This is the terminal through which a tunnel robot takes its charge, up to 10 A. A dock's sprung shoe slides onto it from either end of the robot and rests on top. The air is damp.

It stands in a plastic block. From the block's top face downward, the bore is 8.2 mm wide for 15.5 mm, then 5.2 mm wide to 19.5 mm, where the block ends. Below that, an M5 washer (1 mm), a thin nut (2.5 mm), the lead's ring lug (0.8 mm) and a lock nut (6.2 mm) go on in that order. The contact must not turn while these are tightened.

The robot's rail passes 9 mm above the block, and the shoe has to fit between. We use 200 a year.

A round, stepped pin with a thread is bar work: I turn it from C360 brass and nickel-plate it, so that damp doesn't dull the contact face.

The head is 16 mm across and 3 mm high, which leaves 6 mm under the rail for the shoe. Its upper edge has a 1.5 mm chamfer, so the shoe climbs on instead of butting. Two flats, 13 mm apart, take a spanner while the nuts are tightened. Hold them parallel to the rail: at their middle they cut the chamfer away, and a shoe coming from that side would butt.

The 8 mm shank ends 15 mm down, half a millimetre short of the step in the bore, so the head seats first. The M5 stud runs to 32 mm. The nuts end at 30 mm, which leaves 2 mm showing. At 10 A the thread's core of about 12.7 mm² carries 0.8 A/mm².

The model, in CadQuery:

```python
"""Charge contact. A spanner holds its head by two flats, while the lead's terminal is clamped between two nuts on its stud.
z points up, and the block's top face, on which the head seats, is at z = 10; y runs along the rail."""

import cadquery as cq

CHARGE_BLOCK = (94, 24, 10)
CONTACT_HEAD = (16, 3)
CONTACT_FLATS = 13
CONTACT_SHANK = (8, -5)
CONTACT_TIP = -22

head = (
    cq.Workplane("XY", origin=(0, 0, CHARGE_BLOCK[2]))
    .circle(CONTACT_HEAD[0] / 2)
    .extrude(CONTACT_HEAD[1])
    .faces(">Z").edges().chamfer(1.5)
    .faces("<Z").edges().chamfer(0.3)
)

shank = (
    cq.Workplane("XY", origin=(0, 0, CONTACT_SHANK[1]))
    .circle(CONTACT_SHANK[0] / 2)
    .extrude(CHARGE_BLOCK[2] - CONTACT_SHANK[1])
    .faces("<Z").edges().chamfer(0.3)
)

stud = (
    cq.Workplane("XY", origin=(0, 0, CONTACT_TIP))
    .circle(5 / 2)
    .extrude(CONTACT_SHANK[1] - CONTACT_TIP)
    .faces("<Z").edges().chamfer(0.6)
)

flats = cq.Workplane("XY").box(CONTACT_FLATS, 2 * CONTACT_HEAD[0], -4 * CONTACT_TIP)

result = head.union(shank).union(stud).intersect(flats)
```
